Four planet gears run between a carrier and this plate, which holds the far ends of their pins. Measure from the face that meets the carrier's posts.

The posts lie between 39 and 61 mm diameter. Four M4 countersunk screws come through the plate into them at radius 24.5, at 45, 135, 225 and 315°. The pins stand at radius 21.6, at 0, 90, 180 and 270°, within 0.01 mm of their true places; each steps from 8 mm down to 6 mm at the plate and reaches 3.2 mm into it. Thrust washers of 16 mm outside run against the same face, round the pins.

A 20.8 mm gear turns through the middle. The housing round the plate has a 62.4 mm bore, and another rotor begins 4 mm behind the face.

Each pin carries 1,390 N at peak, half of it here. At assembly the pins are pressed home through this plate with about 11 kN in all. It runs in grease; 5,000 are needed a year.

The pressing-in load is the hard case. Each pin's shoulder takes 2.75 kN on about 17 mm², or 160 MPa, so the plate is tempered 42CrMo4. In service a pin end brings 695 N, about 41 MPa on its hole.

It is turned from tube. At 3.5 mm thick it covers the full 3.2 mm of each pin end and leaves 0.5 mm to the rotor behind. The countersinks are 2.25 mm deep, which keeps the heads flush and leaves 1.25 mm under them.

The outside matches the posts at 61 mm and clears the housing by 0.7 mm. The 28 mm bore lets the gear through with 3.6 mm to spare all round, yet backs the thrust washers to within 0.6 mm of the edge nearest the axis. Pin holes are reamed to 6.02 mm, which leaves 0.01 mm all round the pins. The pins' own places can use that up, so the drawing must also hold these holes within 0.01 mm of their true places. A pin and its hole can then be 0.02 mm apart; the pin springs the other 0.01 mm, and the plate goes on with a light push.

The part in build123d (millimetres):

```python
"""Output side plate. z = 0 is the rear face, with the countersinks; the face that meets the carrier's posts is at z = 3.5."""

import math
from build123d import *

THREAD = {2: (0.4, 2.2), 2.5: (0.45, 2.7), 3: (0.5, 3.4), 4: (0.7, 4.5)}
MODULE_2 = 0.8
SUN_2 = 24
PLANET_2 = 30
PLANETS_2 = 4
ORBIT_2 = MODULE_2 * (SUN_2 + PLANET_2) / 2
PIN_2_END_D = 6
SLIP = 0.04
POST_D = 61
POST_R = 24.5
SIDE_2_T, SIDE_2_BORE = 3.5, 28


def polar(radius, angle):
    return radius * math.cos(math.radians(angle)), radius * math.sin(math.radians(angle))


def circle_of(radius, count, start=0):
    return [polar(radius, start + k * 360 / count) for k in range(count)]


def broken(corners):
    """The (diameter, z) points of a turned section; a third number on a corner is its chamfer."""
    points = []
    for before, corner, after in zip(corners[-1:] + corners[:-1], corners, corners[1:] + corners[:1]):
        d, z, *size = corner
        for other in (before, after) if size else ():
            share = size[0] / math.hypot((other[0] - d) / 2, other[1] - z)
            points.append((d + (other[0] - d) * share, z + (other[1] - z) * share))
        if not size:
            points.append((d, z))
    return points


def section(corners):
    """The half section of a turned piece, to be revolved about z."""
    return Plane.XZ * Face(Wire.make_polygon([(d / 2, z) for d, z in broken(corners)]))


def bush(bore, outside, length, edge=0.2):
    return [(bore, 0, edge), (outside, 0, edge), (outside, length, edge), (bore, length, edge)]


def holes(points, z, way, d, depth, mouth=0.2, thread=None):
    """Holes with a chamfered mouth, from the face at z along way (1 or -1). A blind thread has its tap drill beyond it."""
    corners = [(0, 0), (d + 2 * mouth, 0), (d, mouth), (d, depth)] if mouth else [(0, 0), (d, 0), (d, depth)]
    if thread:
        pitch = THREAD[d][0]
        d, depth = d - pitch, depth + 2 * pitch
        corners += [(d, corners[-1][1]), (d, depth)]
    corners.append((0, depth + d / 2 * math.tan(math.radians(20))))
    hole = Solid.revolve(section([(a, way * b) for a, b in corners]), 360, Axis.Z)
    return [Pos(x, y, z) * hole for x, y in points]


PINS_2_AT = circle_of(ORBIT_2, PLANETS_2)
POSTS_AT = circle_of(POST_R, PLANETS_2, 180 / PLANETS_2)
SINK_D = {3: 6.8, 4: 9}  # for ISO 10642 heads

with BuildPart() as plate:
    revolve(section(bush(SIDE_2_BORE, POST_D, SIDE_2_T)), Axis.Z)
    add(holes(PINS_2_AT, SIDE_2_T, -1, PIN_2_END_D + SLIP / 2, SIDE_2_T, 0), mode=Mode.SUBTRACT)
    add(holes(POSTS_AT, 0, 1, THREAD[4][1], SIDE_2_T, (SINK_D[4] - THREAD[4][1]) / 2), mode=Mode.SUBTRACT)

result = plate.part
```
